- Datum: face on the motor housing; heights run rearwards. The part carries a robot joint's rear shaft bearing and its brake.
- Motor housing: 50 mm bore, 1.5 deep; four M2 on 54 from 75°; 2 mm dowel on 55 at 120°, 2.5 proud. Windings, with a sensor on them, reach 1.9.
- Bearing: 27 outside, from −0.2 to 3.8, then 0.7 for a wave washer.
- Brake: 46 body seated at 5.5, 46.5 plate above, up to 18.2; three M2 on 41 at 15°, 135°, 240°. Their heads clamp a 0.5 steel ring, 31 to 47 across, in front.
- Leads: from the motor at 90° and 270°, plug 8.4 wide; from the brake at 0°. All leave rearwards.
- Rear cover: 57 register, face at 21.5; four M2 on 53 at 50°, 130°, 210°, 330°.
- Encoder seat: 48 pilot, face at 22.7; four M2 on 52, each 12.5° before those.
- Brake torque 0.44 N m. Yearly need: 1,500.

With only 0.44 N m to react, this housing is shaped by what must pass through it, and 6061 is strong enough. Front spigot and bearing seat are turned in one chucking, because together they set the shaft's line. The dowel therefore enters a 2.2 mm hole and only clocks the part.

A 2 mm web carries the brake on its rear and the bearing hub, with a 1.75 mm wall, on its front. Two ports of 6.4 × 9.5 mm let the motor's plugs through the web.

Above the ledge at 6.5 mm, four channels are milled in the wall, and three of them take the leads up. They reach a radius of 27.3 mm and leave 2.7 mm of a 60 mm body. They stop short of the rear screw threads, which keep full lobes of metal. The pockets for the front screws' heads leave only 0.9 mm of the body outside and break through the rear register, whose remaining arcs still centre the cover. The housing is anodised.

CAD program (CadQuery, mm):

```python
"""Brake housing."""

import math
import cadquery as cq

BODY_D = 60
OUTPUT_H, SPLINE_H, NECK_H = 5, 4, 1
RING_H = 14.1
BRIM_H = 2.4
MOTOR_H = 16
MIDDLE_H = 21.5
SEAM = 0.2
EDGE = 0.3
SLIP = 0.03
PILOT = 0.01
SPLINE_Z = OUTPUT_H
INNER_RING_Z = SPLINE_Z + SPLINE_H
RING_Z = INNER_RING_Z + NECK_H
BRIM_Z = RING_Z + RING_H
MOTOR_Z = BRIM_Z + BRIM_H
MIDDLE_Z = MOTOR_Z + MOTOR_H
M2, M3 = 2, 3
PITCH = {M2: 0.4, M3: 0.5}
CLEAR = {M2: 2.4, M3: 3.5}
HEAD_ROOM_D = 4.2
DRILL_POINT = 140
HOUSING_PCD = 54
HOUSING_ANGLES = range(75, 360, 90)
DOWEL, DOWEL_PCD, DOWEL_ANGLE, DOWEL_ROOM_D = (2, 6, 3.5), 55, 120, 2.2
COVER_PCD = 53
COVER_ANGLES = (50, 130, 210, 330)
COVER_THREAD = 5
SEAT_PCD, SEAT_ANGLES = 52, [a - 12.5 for a in COVER_ANGLES]
STATOR_D = 50
REAR_BEARING = (20, 27, 4)
REAR_BEARING_Z = 42.3
WAVE_WASHER_GAP = 0.7
SPIGOT_H, SPIGOT_BORE, TOP_SPIGOT_D = 1.2, 47.6, 57
MIDDLE_TOP = MIDDLE_H + SPIGOT_H
MIDDLE_BORE, WEB_UNDER, WEB_TOP, WEB_BORE, LEDGE = 48, 3.5, 5.5, 23, 6.5
REAR_HUB_D, REAR_HUB_END = 30.5, REAR_BEARING_Z - MIDDLE_Z
BRAKE_D = 46
CHANNEL_R, CHANNEL_W = 23.8, 7  # lead channels in the wall, between the screw lobes
CHANNELS = [(a + 14, b - 14) for a, b in zip(COVER_ANGLES, [*SEAT_ANGLES[1:], SEAT_ANGLES[0] + 360])]
THERMISTOR_ANGLE = 90
PORT_R, PORT_SIZE = 23.7, (6.4, 9.5, 2.2)  # lead ports through the web, wide enough for the plugs
BRAKE_HOUSING = [
    (STATOR_D - PILOT, -SPIGOT_H, EDGE), (STATOR_D - PILOT, 0), (BODY_D, 0, SEAM), (BODY_D, MIDDLE_H, SEAM),
    (TOP_SPIGOT_D - SLIP, MIDDLE_H), (TOP_SPIGOT_D - SLIP, MIDDLE_TOP, EDGE),
    (MIDDLE_BORE, MIDDLE_TOP, EDGE), (MIDDLE_BORE, LEDGE), (BRAKE_D, LEDGE, EDGE), (BRAKE_D, WEB_TOP), (WEB_BORE, WEB_TOP),
    (WEB_BORE, REAR_HUB_END + REAR_BEARING[2] + WAVE_WASHER_GAP), (REAR_BEARING[1], REAR_HUB_END + REAR_BEARING[2] + WAVE_WASHER_GAP),
    (REAR_BEARING[1], REAR_HUB_END, EDGE), (SPIGOT_BORE, REAR_HUB_END), (SPIGOT_BORE, -SPIGOT_H)]
BRAKE_PCD = 41
BODY_ANGLES = (15, 135, 240)  # uneven: they keep clear of the lead ports, and the body fits only with its leads at their channel


def polar(r, angle):
    return r * math.cos(math.radians(angle)), r * math.sin(math.radians(angle))


def on_circle(d, angles, z=0):
    return [(*polar(d / 2, a), z) for a in angles]


def chamfered(section):
    """The corners of a section as (radius, height), with its chamfers cut."""
    points, out = [cq.Vector(p[0] / 2, p[1]) for p in section], []
    for k, (corner, at) in enumerate(zip(section, points)):
        if len(corner) == 3:
            out += [at + (points[j % len(points)] - at).normalized() * corner[2] for j in (k - 1, k + 1)]
        else:
            out.append(at)
    return [(p.x, p.y) for p in out]


def turned(section):
    return cq.Workplane("XZ").polyline(chamfered(section)).close().revolve(360, (0, 0), (0, 1))


def cylinders(d, places, height, z=0):
    return cq.Workplane("XY", origin=(0, 0, z)).pushPoints([p[:2] for p in places]).circle(d / 2).extrude(height)


def arc_slots(r, width, spans, height, z=0):
    slots = cq.Workplane("XY", origin=(0, 0, z))
    inner, outer = r - width / 2, r + width / 2
    for start, end in spans:
        middle = (start + end) / 2
        tip = math.hypot(r, width / 2)
        tip_angle = math.degrees(math.atan2(width / 2, r))
        slots = (
            slots.moveTo(*polar(inner, start))
            .threePointArc(polar(inner, middle), polar(inner, end))
            .threePointArc(polar(tip, end + tip_angle), polar(outer, end))
            .threePointArc(polar(outer, middle), polar(outer, start))
            .threePointArc(polar(tip, start - tip_angle), polar(inner, start))
            .close()
        )
    return slots.extrude(height)


def point_length(d):
    return d / 2 / math.tan(math.radians(DRILL_POINT / 2))


def core_depth(size, thread):
    return thread + 3 * PITCH[size]


def blind_hole(d, depth):
    """A drilled hole that goes down from z = 0."""
    return turned([(0, -depth - point_length(d)), (d, -depth), (d, 0), (0, 0)])


def blind_thread(size, thread):
    core = blind_hole(size - PITCH[size], core_depth(size, thread))
    return core.union(cylinders(size, [(0, 0)], -thread))


def lead_ports(height, z=0):
    length, width, corner = PORT_SIZE
    return (
        cq.Workplane("XY", origin=(0, 0, z))
        .polarArray(PORT_R, THERMISTOR_ANGLE, 360, 2)
        .rect(length, width)
        .extrude(height)
        .edges("|Z")
        .fillet(corner)
    )


screws = on_circle(HOUSING_PCD, HOUSING_ANGLES)
hub_relief = (
    cq.Workplane("XY", origin=(0, 0, REAR_HUB_END))
    .circle(SPIGOT_BORE / 2)
    .circle(REAR_HUB_D / 2)
    .extrude(WEB_UNDER - REAR_HUB_END)
)

housing = (
    turned(BRAKE_HOUSING)
    .cut(hub_relief)
    .cut(arc_slots(CHANNEL_R, CHANNEL_W, CHANNELS, MIDDLE_TOP, LEDGE))
    .cut(lead_ports(LEDGE + SPIGOT_H, -SPIGOT_H))
    .cut(cylinders(CLEAR[M2], screws, LEDGE))
    .cut(cylinders(HEAD_ROOM_D, screws, MIDDLE_TOP, LEDGE))
    .cut(cylinders(CLEAR[M2], on_circle(BRAKE_PCD, BODY_ANGLES), WEB_TOP))
)

cover_thread = blind_thread(M2, COVER_THREAD)
for place in on_circle(COVER_PCD, COVER_ANGLES, MIDDLE_TOP) + on_circle(SEAT_PCD, SEAT_ANGLES, MIDDLE_TOP):
    housing = housing.cut(cover_thread.translate(place))

dowel_hole = blind_hole(DOWEL_ROOM_D, DOWEL[2]).rotate((0, 0, 0), (1, 0, 0), 180)
for place in on_circle(DOWEL_PCD, [DOWEL_ANGLE]):
    housing = housing.cut(dowel_hole.translate(place))

result = housing
```
